- Two of these grip a cartridge fuse by its end caps and carry its current, 30 A. The fuse is pushed in and pulled out from the front.
- Datum: an M5 thread in a flat metal seat. The fuse's axis lies 16.8 mm above the seat.
- Cap: 20.6 mm in diameter, from 6 mm inward of the datum to the fuse's end, 11 mm outward. On some caps a groove starts 6 mm outward.
- The fuse may slide endways by 1.5 mm at most.
- A rib 5.6 mm inward is there to keep the part square. At one end of the fuse another, from 6.2 to 9 mm outward, leaves a gap 16 mm wide. At the other end the body of a wire lug stands 13.5 mm outward, higher than the fuse's axis.
- The nearest barrier stands 16 mm to one side.
- The caps run warm, and the grip must last through repeated fuse changes.
- Quantity: 6,000 a year.

This is a spring that also conducts, which points to phosphor bronze, silver plated for the contact. At 6,000 a year a stamping die pays. All bends have an inner radius of at least 1.6 mm, two thicknesses, so the bronze doesn't crack.

- **Width 11 mm:** it fits the 12 mm of plain cap between the cap's edge and the groove.
- **Grip:** the sides are formed 0.45 mm too close. As a cantilever 17 mm long, each 0.8 mm leg gives about 31 N/mm x 0.45 = 14 N.
- **Current:** two legs of 11 x 0.8 mm carry 30 / 17.6 = 1.7 A/mm².
- **Lips:** the throat is about 18.4 mm wide when empty, so the cap snaps past it and is held. The flare above guides it in.
- **End stop:** a tab 6 mm wide passes through the outer rib's gap and stands 0.7 mm beyond the fuse's end. Its outer face, 12.5 mm outward, clears the lug by 1 mm.

The part in FreeCAD (millimetres):

```python
"""Fuse clip. Sprung seat for a fuse's cap, with flared lips and a tab that stops the fuse's end. It is drawn free, CLIP_GRIP a side into the cap."""

import math
import FreeCAD as App
import Part
from FreeCAD import Vector

CLEAR_M5 = 5.5
FUSE_L = 127
FUSE_D = 20.6
CLIP_Y = 52.5
CLIP_T, CLIP_W, CLIP_H, CLIP_GRIP = 0.8, 11, 16.8, 0.45


def ray(start, length, angle):
    a = math.radians(angle)
    return start + Vector(length * math.cos(a), length * math.sin(a), 0)


def bent(t, *corners):
    """The section of bent sheet, along its middle line: corners (x, y) or (x, y, inner radius)."""
    points = [Vector(c[0], c[1], 0) for c in corners]
    ways = [(b - a).normalize() for a, b in zip(points, points[1:])]
    normals = [Vector(-w.y, w.x, 0) for w in ways]
    edges, starts, ends = [], [], []
    for side in (t / 2, -t / 2):
        here = points[0] + normals[0] * side
        starts.append(here)
        for i, c in enumerate(corners[1:-1]):
            p, u, v, m, n = points[i + 1], ways[i], ways[i + 1], normals[i], normals[i + 1]
            radius = (c[2] if c[2:] else t) + t / 2
            reach = radius * math.tan(u.getAngle(v) / 2)
            swing = radius if u.cross(v).z > 0 else -radius  # positive for a bend to the left
            centre = p - u * reach + m * swing
            first = centre - m * (swing - side)
            middle = centre - (m + n).normalize() * (swing - side)
            last = centre - n * (swing - side)
            edges.append(Part.LineSegment(here, first).toShape())
            edges.append(Part.Arc(first, middle, last).toShape())
            here = last
        end = points[-1] + normals[-1] * side
        edges.append(Part.LineSegment(here, end).toShape())
        ends.append(end)
    edges.append(Part.LineSegment(*starts).toShape())
    edges.append(Part.LineSegment(*ends).toShape())
    return Part.Face(Part.Wire(Part.sortEdges(edges)[0]))


t, r, seat = CLIP_T, 2 * CLIP_T, FUSE_D / 2
belly = ray(Vector(-CLIP_GRIP, CLIP_H, 0), (seat + t / 2) / math.cos(math.radians(16.5)), 1.5)  # the seat wraps from 15 degrees under the middle to 18 over it
foot, throat = ray(belly, (belly.y - t / 2) / math.cos(math.radians(15)), 255), ray(belly, 4.4, 108)
half = [(p.x, p.y, radius) for p, radius in ((foot, r), (belly, seat), (throat, r), (ray(throat, 5, 50), r))]

section = bent(t, *[(-x, y, radius) for x, y, radius in half[::-1]], *half)
section.Placement = App.Placement(Vector(-CLIP_W / 2, 0, 0), App.Rotation(Vector(1, 1, 1), 120))  # x along Y, y along Z
clip = section.extrude(Vector(CLIP_W, 0, 0))

# the tab carries on from the edge of the clip's base
stop = FUSE_L / 2 - CLIP_Y + 0.7 + t / 2
section = bent(t, (CLIP_W / 2, t / 2), (stop, t / 2, 3 * t), (stop, 12))
section.Placement = App.Placement(Vector(0, 3, 0), App.Rotation(Vector(1, 0, 0), 90))
clip = clip.fuse(section.extrude(Vector(0, -6, 0)))

clip = clip.cut(Part.makeCylinder(CLEAR_M5 / 2, t))

result = clip
Part.show(result)
```
